A robot's knee is worked from the hip: a pinion turns this part, and this part pushes a rod that runs down to the calf. It sits inside a hollow thigh.

Measured from its own pivot:
- a 12 mm shaft through the pivot, made 12.03 mm at its seat and pressed into this part;
- a pinion of 32 teeth, module 1.25, with its centre 58.125 mm away;
- an 8 mm pin for the rod, 30 mm out; at mid-travel it stands square to the line of centres;
- swing 54° each way, plus 1.5° to a stop;
- 9 mm of room along the shaft, between a bush and the rod.

The peak torque is 45 N m. At the ends of the swing the rod's force reaches 2,560 N. Quantity: 240 a year.

The centre distance settles the gear: 2 × 58.125 / 1.25 - 32 = 61 teeth. A full wheel isn't needed. The part swings 111° between its stops, so 21 teeth, 124° of rim, cover it with some to spare at each end.

It is laser-cut from 42CrMo4 plate, then drilled and reamed, and the teeth are hobbed. Eight millimetres fills the room and leaves 1 mm for play. At peak a tooth takes 45 / 0.0381 = 1,180 N, about 280 MPa at its root.

The crank is part of the same plate, a quarter turn from the middle tooth, so no joint lies between teeth and pin. The pin's bore is 7.96 mm for a press fit and keeps 2.5 mm of steel outside it. A curved slot, 14 mm wide, takes out metal between hub and rim.

CAD program (CadQuery, mm):

```python
"""Sector."""

import math
import cadquery as cq

TIGHT = 0.02
EDGE = 0.3


def polar(radius, angle):
    return radius * math.cos(math.radians(angle)), radius * math.sin(math.radians(angle))


KNEE_MODULE = 1.25
SECTOR = 61
SECTOR_TEETH = 21
KNEE_THINNING = 0.03
SECTOR_W = 8
CRANK = 30
CRANK_LOBE = 18
SECTOR_HUB = 10
SECTOR_BORE = 12
SECTOR_SLOT = (22, 70, 14)
ROD_PIN = (7.98, 20)


def teeth_of(module, teeth, thinning, tip=1, root=1.25):
    """For each involute tooth its two flanks, each from root to tip, as points; the first tooth lies on x."""
    pitch = module * teeth / 2
    base, low, high = pitch * math.cos(math.radians(20)), pitch - root * module, pitch + tip * module
    involute = lambda r: math.tan(math.acos(base / r)) - math.acos(base / r)
    half = lambda r: math.degrees((math.pi * module / 2 - thinning) / (2 * pitch) + involute(pitch) - involute(r))
    radii = [low, low + 0.4 * (high - low), high]
    return [[[polar(r, 360 * k / teeth + way * half(r)) for r in radii] for way in (-1, 1)] for k in range(teeth)]


def sector_outline():
    """The teeth are centred on x, and the crank lies a quarter turn before them."""
    root, half = KNEE_MODULE * (SECTOR / 2 - 1.3), 180 * SECTOR_TEETH / SECTOR
    teeth, side = teeth_of(KNEE_MODULE, SECTOR, KNEE_THINNING), SECTOR_TEETH // 2
    # the toothed part ends in the middle of a gap
    (x1, y1), (x2, y2) = teeth[side][1][0], teeth[side + 1][0][0]
    x, y = (x1 + x2) / 2, (y1 + y2) / 2

    outline = cq.Workplane("XY").moveTo(*polar(root, -half)).lineTo(x, -y)
    for rise, fall in teeth[-side:] + teeth[:side + 1]:
        outline = (
            outline.lineTo(*rise[0])
            .threePointArc(rise[1], rise[2])
            .lineTo(*fall[2])
            .threePointArc(fall[1], fall[0])
        )
    return (
        outline.lineTo(x, y)
        .lineTo(*polar(root, half))
        .lineTo(*polar(SECTOR_HUB, 150))
        .lineTo(*polar(SECTOR_HUB, 180))
        .lineTo(*polar(root, -90 - CRANK_LOBE))
        .threePointArc(polar(root, (-90 - CRANK_LOBE - half) / 2), polar(root, -half))
        .close()
    )


radius, angle, wide = SECTOR_SLOT
inner, outer = radius - wide / 2, radius + wide / 2
slot = (
    cq.Workplane("XY")
    .moveTo(*polar(outer, -angle / 2))
    .threePointArc((outer, 0), polar(outer, angle / 2))
    .tangentArcPoint(polar(inner, angle / 2), relative=False)
    .threePointArc((inner, 0), polar(inner, -angle / 2))
    .tangentArcPoint(polar(outer, -angle / 2), relative=False)
    .close()
    .extrude(SECTOR_W, both=True)
)
hub = cq.Workplane("XY").circle(SECTOR_HUB + 1).extrude(SECTOR_W / 2, both=True)

sector = sector_outline().extrude(SECTOR_W / 2, both=True).union(hub).cut(slot)

# bores of the hub and the crank, with their edges broken on both sides
sector = (
    sector.faces(">Z")
    .workplane(origin=(0, 0, 0))
    .pushPoints([(0, 0)])
    .hole(SECTOR_BORE)
    .pushPoints([(0, -CRANK)])
    .hole(ROD_PIN[0] - TIGHT)
)
sector = (
    sector.edges("%CIRCLE")
    .filter(lambda e: e.radius() < SECTOR_BORE / 2 + EDGE)
    .chamfer(EDGE)
)

result = sector
```
